Four of these go on each mast, 12,000 a year. They stand in pairs on one corner of a 67 mm square steel housing, either side of its diagonal plane, with 9.5 mm between them.

The upper pair carries a rope pulley, 70 mm in diameter and 7 mm wide. The lower pair carries the end of a bar, 5 mm thick and 40 mm wide with a round end, that props the winch. Both turn on 10 mm pins, 69 mm from the housing's axis. The corner sheet ends 53 mm above the upper pin. A window 70 mm high, centred on that pin, lets the pulley into the housing; there the sheet is cut away to 6.4 mm either side of the diagonal plane.

The pulley's load is about 1.8 kN, mostly downward; the bar pushes with about 1 kN. The 3.2 mm rope must not slip down beside the pulley, and fingers should be kept off the rim. I want one shape for all four places, with no wrong way to weld it.

A flat plate is enough, because the loads lie in its plane. I laser-cut it from 3 mm S235 and tumble the edges.

The root is 170 mm long and spreads the pulley's pull along the thin housing. On the upper pair the window interrupts it, so the weld runs 82 mm below the window and 18 mm above, 100 mm in all. Each plate takes half of the 1.8 kN, which is 9 N per millimetre of weld; the lever out to the pin about doubles that, still little for a weld 2 mm thick. The root starts 42.6 mm from the axis, where a plate 4.75 mm off the diagonal meets the housing's face. The outer edge stands at 104 mm, which is the pin's 69 mm plus the pulley's 35 mm radius. There the plate is still 124 mm high, so its outline covers all of the pulley that stands outside the housing. The gap beside the pulley is 1.25 mm, too narrow for the rope.

The corner sheet ends 53 mm above the upper pin, so the hole sits 32 mm above the plate's middle and the root ends level with that sheet. A second hole 32 mm below the middle makes the plate symmetrical. It fits either pair, either side and either way up. The holes are 10.3 mm for the 10 mm pins.

The model, in FreeCAD:

```python
"""Pocket cheek."""

import FreeCAD as App
import Part
from FreeCAD import Vector
from math import sqrt

PIN_HOLE = 10.3
HOUSING = 67
CHEEK_T = 3
CHEEK_GAP = 9.5
CHEEK_OUT = 104
CHEEK_H = (170, 124)
CHEEK_HOLES = (69, 32)
SQ2 = sqrt(2)
HALF = HOUSING / 2
APEX = HALF * SQ2

root = APEX - CHEEK_GAP / 2
outline = [
    Vector(root, -CHEEK_H[0] / 2, 0),
    Vector(CHEEK_OUT, -CHEEK_H[1] / 2, 0),
    Vector(CHEEK_OUT, CHEEK_H[1] / 2, 0),
    Vector(root, CHEEK_H[0] / 2, 0),
]
holes = [
    Part.makeCylinder(PIN_HOLE / 2, CHEEK_T, Vector(CHEEK_HOLES[0], y, 0))
    for y in (CHEEK_HOLES[1], -CHEEK_HOLES[1])
]
cheek = Part.Face(Part.makePolygon(outline + outline[:1])).extrude(Vector(0, 0, CHEEK_T))
upright = [e for e in cheek.Edges if e.BoundBox.ZLength > CHEEK_T / 2]
cheek = cheek.makeFillet(2, upright).cut(holes)

result = cheek
Part.show(result)
```
